Our clockwise propeller blade is too thick to mould in one shot without voids. Design the inner piece, over which a skin of PA6-GF30 is then moulded to the blade's final shape.

Radii are from the rotor's axis; the blade's pivot is at 45 mm. The root is a disc 48 mm across and 14 mm thick, with a 16 mm bore for the pivot sleeve. Beyond it the finished sections are:

| Radius | Chord | Thickness |
|---|---|---|
| 80 | 41 | 13 |
| 150 | 102 | 10.5 |
| 270 | 116 | 9 |
| 460 | 82 | 8.5 |
| 560 | 65 | 7 |
| 640 | 48 | 4.5 |
| 698 | 28 | 2 |

The blade twists for a pitch of 381 mm. At 2,700 rpm it pulls about 9 kN at its root, and core and skin must carry that together. The core must not shift while the skin is injected. It works outdoors, in damp and pesticide. Quantity: 32,000 a year.

Core and skin have to share 9 kN, so the core is the same PA6-GF30 as the skin: the two bond well and stretch alike. It is injection moulded too.

The aim is that no layer is thick. The core lies only where the blade is thicker than 5.5 mm, and its own thickness follows the blade's. At the root it is 6.1 mm, under 4 mm of skin on each face. Where the blade is 9 mm thick the core is 3.3 mm, under 2.8 mm of skin. At its edges it thins to 1.4 mm. It ends at radius 595, since the tip beyond is thin enough to mould alone.

The root disc is 40 mm across, so the skin closes round it, and the 16 mm bore runs through both.

Twenty-one pairs of pips, 5 mm across at the core's mid-plane and tapering outward, stand on the faces. They reach the blade's surface and end flush with the skin, so at those places the second mould holds the core in its middle. Three pairs are on the root disc, evenly spaced 14 mm from the pivot's axis. Eleven stand in a line a fifth of the chord from the leading edge, at radii 105, 150, 200, 250, 305, 360, 410, 460, 510, 560 and 590; and seven at 45% of the chord, at radii 105, 150, 200, 250, 305, 360 and 410. The skin's designer is asked to leave openings for all of them in the skin's model, and to take their places from this one, where a pip may stand up to 1 mm from its nominal place.

Three pairs, at radii 200, 360 and 560 in the first line, would not keep the core from shifting. With no pip inside radius 200, the melt could push the root disc up to 4 mm along the mould's pin; and the core could roll about the one line. The pairs would also stand too far apart. Between radii 360 and 560 the core would be free over 200 mm. Even if it were 3 mm thick throughout and clamped at both ends, with a modulus of 5,000 MPa in the warm mould, 0.01 MPa more melt pressure on one face would bend it 0.01 × 200⁴ / (32 × 5,000 × 3³) = 3.7 mm, and the skin there is under 3 mm.

With all 21 pairs, the pips are at most 55 mm apart along the blade, and the same pressure bends such a length by only 0.02 mm. Even if it were only 2 mm thick and free to tilt at both ends, it would bend 5 × 0.01 × 55⁴ / (32 × 5,000 × 2³) = 0.36 mm, and the skin is about 2 mm thick even at the core's edges.

The model, in FreeCAD:

```python
"""Blade core cw.

The origin is the blade's pivot, 45 from the rotor's axis, at half the root's thickness; x runs outward.
The functions draw the anticlockwise core. The last step mirrors it, so this one leads toward -y.
"""

import math
import FreeCAD as App
import Part
from FreeCAD import Vector

BLADE_PIVOT = 45
ROOT_T = 14
ROOT_R = 24
ROOT_BORE = 16
PROPELLER_D, PROPELLER_PITCH = 1397, 381  # 55 x 15 inch
BLADE_ROWS = [(58, 18, 18, 13), (80, 20, 21, 13), (110, 26, 36, 12), (150, 36, 66, 10.5), (200, 41, 81, 9.5), (270, 40, 76, 9),
              (360, 36, 64, 9), (460, 30, 52, 8.5), (560, 24, 41, 7), (640, 17, 31, 4.5), (PROPELLER_D / 2 - 0.5, 6, 22, 2)]  # radius, ahead, behind, thick
CORE_ROWS, CORE_FROM, CORE_EDGE, CORE_SHARE = [*BLADE_ROWS[:-2], (595, 21, 37, 6.2)], 5.5, 1.4, 0.55  # the core lies where the blade is thicker than CORE_FROM
ROOT_PIPS = [(-14, 0, 0), (7, 12.12, 0), (7, -12.12, 0)]  # from the pivot
PIP_LINES = [(0.2, (105, 150, 200, 250, 305, 360, 410, 460, 510, 560, 590)), (0.45, (105, 150, 200, 250, 305, 360, 410))]  # share of the chord, radii


def turned(points):
    """The half section (r, z) of a piece that is revolved about z."""
    corners = [Vector(r, 0, z) for r, z in points]
    return Part.Face(Part.makePolygon([*corners, corners[0]]))


def blade_point(row, t):
    """y, the mean line's height and the thickness at a share t of the chord. The blade lies along x and leads toward +y."""
    radius, ahead, behind, thick = row
    grown = min(1, (radius - BLADE_ROWS[0][0]) / 100)  # twist and camber grow out of the flat root
    slope, chord, coning = grown * PROPELLER_PITCH / (2 * math.pi * max(radius, 180)), ahead + behind, 30 * (grown * radius / 700) ** 2
    nose, tail = 0.55, 0.7 + 1.5 * grown  # the thickest place moves from the middle of the neck to a fifth of the chord
    crest, y = nose / (nose + tail), ahead - t * chord
    return y, coning + slope * y + grown * 0.16 * chord * (t * (1 - t) - 0.2), 1 + (thick - 1) * (t / crest) ** nose * ((1 - t) / (1 - crest)) ** tail


def blade_row(radius):
    """The blade's row at any radius, in proportion between its neighbours."""
    a, b = next(pair for pair in zip(BLADE_ROWS, BLADE_ROWS[1:]) if pair[1][0] >= radius)
    return [v + (w - v) * (radius - a[0]) / (b[0] - a[0]) for v, w in zip(a, b)]


def core_thickness(thick):
    return CORE_EDGE + CORE_SHARE * (thick - CORE_FROM)


def blade_curves(row, core=False):
    """Points on the back, the mean line and the face of a section, from the leading edge aft."""
    span = [k / 200 for k in range(201) if not core or blade_point(row, k / 200)[2] >= CORE_FROM]
    curves = [], [], []
    for share in (0, 0.04, 0.13, 0.3, 0.5, 0.75, 1):
        y, mean, thick = blade_point(row, span[0] + share * (span[-1] - span[0]))
        for curve, way in zip(curves, (1, 0, -1)):
            curve.append(Vector(row[0] - BLADE_PIVOT, y, mean + way * (core_thickness(thick) if core else thick) / 2))
    return curves


def blade_spline(points):
    curve = Part.BSplineCurve()
    curve.interpolate(Points=points, Parameters=[0, 0.06, 0.16, 0.32, 0.52, 0.76, 1])
    return curve.toShape()


def blade_body(core=False):
    """The outside of a blade or of its core. Neck and root carry 5 kN in hover and 9 kN at full speed."""
    sections, r, half = [], ROOT_R - 4 * core, (core_thickness(ROOT_T) if core else ROOT_T) / 2
    for row in CORE_ROWS if core else BLADE_ROWS:
        back, _, face = blade_curves(row, core)
        sections.append(Part.Wire([blade_spline(back), Part.LineSegment(back[-1], face[-1]).toShape(),
                                   blade_spline(face), Part.LineSegment(face[0], back[0]).toShape()]))
    blade = Part.makeLoft(sections, True, False, False, 8)
    root = turned([(0, -half), (r - 0.15, -half), (r, -1.4), (r, 1.4), (r - 0.15, half), (0, half)])
    return blade.fuse(root.revolve(Vector(0, 0, 0), Vector(0, 0, 1), 360)).removeSplitter()


BLADE = blade_body()


def blade_bore():
    r, half = ROOT_BORE / 2, ROOT_T / 2
    wide = r + half * math.tan(math.radians(0.5))
    return Part.makeCone(r, wide, half).fuse(Part.makeCone(wide, r, half, Vector(0, 0, -half)))


def pip_places():
    """The middle of each pair of pips, on the root disc and in two lines along the blade. They hold the core in the middle of the second mould."""
    places = [*ROOT_PIPS]
    for share, radii in PIP_LINES:
        for radius in radii:
            y, mean, _ = blade_point(blade_row(radius), share)
            places.append((radius - BLADE_PIVOT, y, mean))
    return places


def with_pip(core, x, y, z, way):
    """The core and one more pip, which ends flush with the skin."""
    r, tip = 2.5, 2.5 - 8 * math.tan(math.radians(5))
    if way > 0:  # drawn past the blade's surface, which trims it
        pip = Part.makeCone(r, tip, 8, Vector(x, y, z))
    else:
        pip = Part.makeCone(tip, r, 8, Vector(x, y, z - 8))
    return pip.common(BLADE).fuse(core).removeSplitter()


def join_pip(core, x, y, z, way):
    """A union can lose a small pip without an error. So each must add its 35 to 55 mm3, or is tried again up to 1 mm away."""
    for shift in (0, 0.2, -0.2, 0.4, -0.4, 0.6, -0.6, 0.9, -0.9):
        grown = with_pip(core, x + shift / 3, y + shift, z, way)
        if len(grown.Solids) == 1 and 20 < grown.Volume - core.Volume < 65:
            return grown
    raise ValueError(f"The pip at {x:.0f}, {y:.0f} is lost")


def make_blade_core_ccw():
    core = blade_body(core=True)
    for place in pip_places():
        for way in (-1, 1):
            core = join_pip(core, *place, way)
    return core.cut(blade_bore())


result = make_blade_core_ccw().mirror(Vector(0, 0, 0), Vector(0, 1, 0))
Part.show(result)
```
